A drone's spray tank is closed by a screw cap, and this part seals it against splashing crop chemicals when the aircraft tilts. The neck's flat rim runs from 94 to 98 mm in diameter. With the cap screwed home, 1.6 mm remain between rim and cap. The cap's recess is 98.6 mm wide at its base, and the part must stay in it when the cap is off. A filter basket inside the neck has two lifting tabs that come within 0.5 mm of the cap and reach out to a diameter of 85.3 mm. The cap is opened at every refill, many times a day, and only the seal's friction keeps it from unscrewing in flight. The maker needs 2,000 a year.

A flat ring is all that a flat rim needs, and at 2,000 a year a steel-rule die is far cheaper than a mould. I cut it from 2 mm EPDM sheet, which bears water, sun and frequent squeezing.

The cap leaves 1.6 mm, so the rubber is squeezed by 0.4 mm, or 20%. That seals the 2 mm wide rim and gives the friction that holds the cap.

The outside is 99 mm, 0.4 mm over the recess, so the ring grips the cap without glue and can be pulled out when it is worn. The inside is 88 mm. It reaches 3 mm inward of the rim, so the seal doesn't depend on exact centring, and the ring is wide enough at 5.5 mm to lie flat. It still passes outside the basket's tabs by more than 1 mm, so they can't lift it off its seat.

The part in build123d (millimetres):

```python
"""Cap gasket."""

import math
from build123d import *

GASKET_D = 99
GASKET_W = 5.5
GASKET_T = 2


def tan(angle):
    return math.tan(math.radians(angle))


def drilled(holes):
    """What drill and tap take away for a table of holes."""
    cuts = []
    for h in holes:
        r, deep = h["d"] / 2, h["depth"]
        mouth = [(h["tap"] / 2, -0.5), (h["tap"] / 2, h["tap_depth"]), (r, h["tap_depth"])] if "tap" in h else [(r, -0.5)]
        section = Face(Wire.make_polygon([(x, 0, z) for x, z in [(0, -0.5), *mouth, (r, deep), (0, deep + r / tan(59))]]))
        cuts.append(Plane(h["at"], z_dir=h["along"]).location * Solid.revolve(section, 360, Axis.Z))
    return cuts


d = GASKET_D
wall = GASKET_W
start = 0
end = GASKET_T
holes = ()

with BuildPart() as piece:
    with BuildSketch(Plane.XY.offset(start)):
        Circle(d / 2)
        Circle(d / 2 - wall, mode=Mode.SUBTRACT)
    extrude(amount=end - start)
    if holes:
        add(drilled(holes), mode=Mode.SUBTRACT)

result = piece.part
```
